500 a year are needed of the part that joins an actuator's bearing block, motor and belt housing. All positions are from the rod axis, y up. In front, the block is 53 mm square with 7 mm corners, and its M6 screws enter from behind at x and y = ±19 mm; a 23 mm lock nut turns on the axis within this part. The motor's axis is at y = 65 mm and must move 1.5 mm either way: pilot 38.1 x 1.6 mm, M4 screws on a 47.14 mm square, a 24 mm pulley hub behind the pilot. Those screws pull on two steel bars, 9.5 x 55 x 4 mm, on the rear side. The housing behind is 65 x 145 mm, open inside over 54 x 124 mm with 10 mm corners, both centred at y = 34.5 mm, with M4 screws from the front at x = ±28, y = -33.5 and 102.5 mm, and 4 mm dowels at x = 14 at the same heights. Thrust is up to 2.46 kN either way, indoors.

Everything that must keep its place to the rod axis is cut in one 9 mm plate of 6061-T6, milled from both sides.

From the front, a pocket 53.2 mm square and 1.5 mm deep locates the bearing block and stops it turning. A slot 38.3 mm wide guides the motor's pilot, so the motor moves only up and down. The corner notches are 4.5 mm deep and sink the 4 mm screw heads.

From the rear, the M6 heads sit in counterbores 4.5 mm deep. That leaves 9 − 4.5 − 1.5 = 3 mm under each head. At 614 N a screw the shear round the head is 614 / (π × 10 × 3) = 6.5 MPa. The heads are 6 mm high, so they stand 1.5 mm out into the housing's opening.

The steel bars slide in pockets 62 mm long and 4.2 mm deep, so they lie just below the face and travel with the motor. They hold the motor's threads, which a slot cannot.

The plate is tumbled and anodised. Three 2 mm holes in its edges hang it in the bath.

The model, in build123d:

```python
"""Motor plate."""

import math
from build123d import *

AXIS_Z = 38
CENTRES = 65  # rod axis to motor axis
CLEAR = {4: 4.5, 5: 5.5, 6: 6.6}  # ISO 273 medium
HEAD_BORE = 11  # counterbore for M6
LEAD_IN = 0.5
EDGE = 0.3
DRILL_POINT = 118
DOWEL_D, DOWEL_L, DOWEL_IN, DOWEL_X = 4, 10, 6, 14
DOWEL_PILOT = 3.8
DOWEL_PLAY = 0.03
CASE_W, CASE_H, CASE_R = 65, 145, 4
CASE_MID = CASE_H / 2 - AXIS_Z
CASE_SCREW_X, CASE_SCREW_Y = 56, 136
PLATE_T = 9
NOTCH_R, NOTCH_DEPTH = 5, 4.5
RACK_D, RACK_DEPTH, RACK_Y = 2, 2, 77.5  # holes that the plate hangs by in the anodising bath
NEST_DEPTH, NEST_PLAY = 1.5, 0.2  # pocket that takes the bearing block
PLATE_BORE, PLATE_HEAD_DEPTH = 30, 4.5
TENSION = 3  # the motor's travel in its slots
PILOT_SLOT, PILOT_SLOT_DEPTH, HUB_SLOT, MOTOR_SLOT = 38.3, 2, 26, 4.8
BAR_POCKET_W, BAR_POCKET_L, BAR_POCKET_R, BAR_POCKET_DEPTH = 10, 62, 2.5, 4.2
TIE_SQUARE = 38  # ISO 15552, size 40
CAP_W = 53
CAP_R = 7
MOTOR_HOLES = 47.14


def corners(width, height, mid=0):
    return [(x * width / 2, mid + y * height / 2) for x, y in ((1, 1), (-1, 1), (-1, -1), (1, -1))]


TIES = corners(TIE_SQUARE, TIE_SQUARE)
CASE_SCREWS = corners(CASE_SCREW_X, CASE_SCREW_Y, CASE_MID)
MOTOR_SCREWS = corners(MOTOR_HOLES, MOTOR_HOLES, CENTRES)
FRONT_DOWELS = [(DOWEL_X, CASE_MID + y * CASE_SCREW_Y / 2) for y in (1, -1)]
RACK_HOLES = [((0, CASE_H - AXIS_Z), (0, -1)), ((CASE_W / 2, RACK_Y), (-1, 0)), ((-CASE_W / 2, RACK_Y), (1, 0))]  # place, way in
NUT_BARS = [(x * MOTOR_HOLES / 2, CENTRES) for x in (1, -1)]


def half_section(*points):
    """The face that a round piece is revolved from, through (diameter, z) points."""
    with BuildSketch(Plane.XZ) as sketch:
        Polygon(*[(d / 2, z) for d, z in points], align=None)
    return sketch.sketch


def point_of(d):
    """Length of a drill's point."""
    return d / 2 / math.tan(math.radians(DRILL_POINT / 2))


def drilled(d, depth):
    """Cutter for a blind drilled hole, down from z = 0."""
    with BuildPart() as cutter:
        revolve(half_section((0, 0), (d, 0), (d, -depth), (0, -depth - point_of(d))), Axis.Z)
    return cutter.part


def stepped(d, depth, pilot, pilot_depth):
    """Cutter for a blind tapped or reamed hole with a chamfered mouth, down from z = 0."""
    with BuildPart() as cutter:
        revolve(half_section((0, 0), (d + 2 * EDGE, 0), (d, -EDGE), (d, -depth), (pilot, -depth), (pilot, -pilot_depth),
                             (0, -pilot_depth - point_of(pilot))), Axis.Z)
    return cutter.part


def reamed(d, depth):
    return stepped(d, depth, DOWEL_PILOT, depth + 1)


def end_edges(part, end):
    """The outer edges of the front (-1) or rear (0) face."""
    return part.faces().sort_by(Axis.Z)[end].outer_wire().edges()


dowel_hole, rack_hole = reamed(DOWEL_D + DOWEL_PLAY, DOWEL_L - DOWEL_IN + LEAD_IN), drilled(RACK_D, RACK_DEPTH)
with BuildPart() as plate:
    with BuildSketch():
        with Locations((0, CASE_MID)):
            RectangleRounded(CASE_W, CASE_H, CASE_R)
        Circle(PLATE_BORE / 2, mode=Mode.SUBTRACT)
        with Locations((0, CENTRES)):
            SlotCenterToCenter(TENSION, HUB_SLOT, rotation=90, mode=Mode.SUBTRACT)
        with Locations(*MOTOR_SCREWS):
            SlotCenterToCenter(TENSION, MOTOR_SLOT, rotation=90, mode=Mode.SUBTRACT)
        with Locations(*CASE_SCREWS):
            Circle(CLEAR[4] / 2, mode=Mode.SUBTRACT)
        with Locations(*TIES):
            Circle(CLEAR[6] / 2, mode=Mode.SUBTRACT)
    extrude(amount=PLATE_T)
    chamfer(end_edges(plate, -1), EDGE)
    with BuildSketch(Plane.XY.offset(PLATE_T)):  # open notches for the corner screws
        with Locations(*corners(CASE_SCREW_X + 4 * NOTCH_R, CASE_SCREW_Y + 4 * NOTCH_R, CASE_MID)):
            RectangleRounded(6 * NOTCH_R, 6 * NOTCH_R, NOTCH_R)
    extrude(amount=-NOTCH_DEPTH, mode=Mode.SUBTRACT)
    with BuildSketch(Plane.XY.offset(PLATE_T)):  # locates and clocks the bearing block
        RectangleRounded(CAP_W + NEST_PLAY, CAP_W + NEST_PLAY, CAP_R)
    extrude(amount=-NEST_DEPTH, mode=Mode.SUBTRACT)
    with BuildSketch(Plane.XY.offset(PLATE_T)):  # guides the motor's pilot
        with Locations((0, CENTRES)):
            SlotCenterToCenter(TENSION, PILOT_SLOT, rotation=90)
    extrude(amount=-PILOT_SLOT_DEPTH, mode=Mode.SUBTRACT)
    with BuildSketch():
        with Locations(*TIES):
            Circle(HEAD_BORE / 2)
    extrude(amount=PLATE_HEAD_DEPTH, mode=Mode.SUBTRACT)
    with BuildSketch():  # the nut bars slide here, and the housing's walls keep them in
        with Locations(*NUT_BARS):
            RectangleRounded(BAR_POCKET_W, BAR_POCKET_L, BAR_POCKET_R)
    extrude(amount=BAR_POCKET_DEPTH, mode=Mode.SUBTRACT)
    with Locations(*[Location((x, y, 0), (180, 0, 0)) for x, y in FRONT_DOWELS]):
        add(dowel_hole, mode=Mode.SUBTRACT)
    with Locations(*[Plane((*at, PLATE_T / 2), z_dir=(-way[0], -way[1], 0)) for at, way in RACK_HOLES]):
        add(rack_hole, mode=Mode.SUBTRACT)

result = plate.part
```
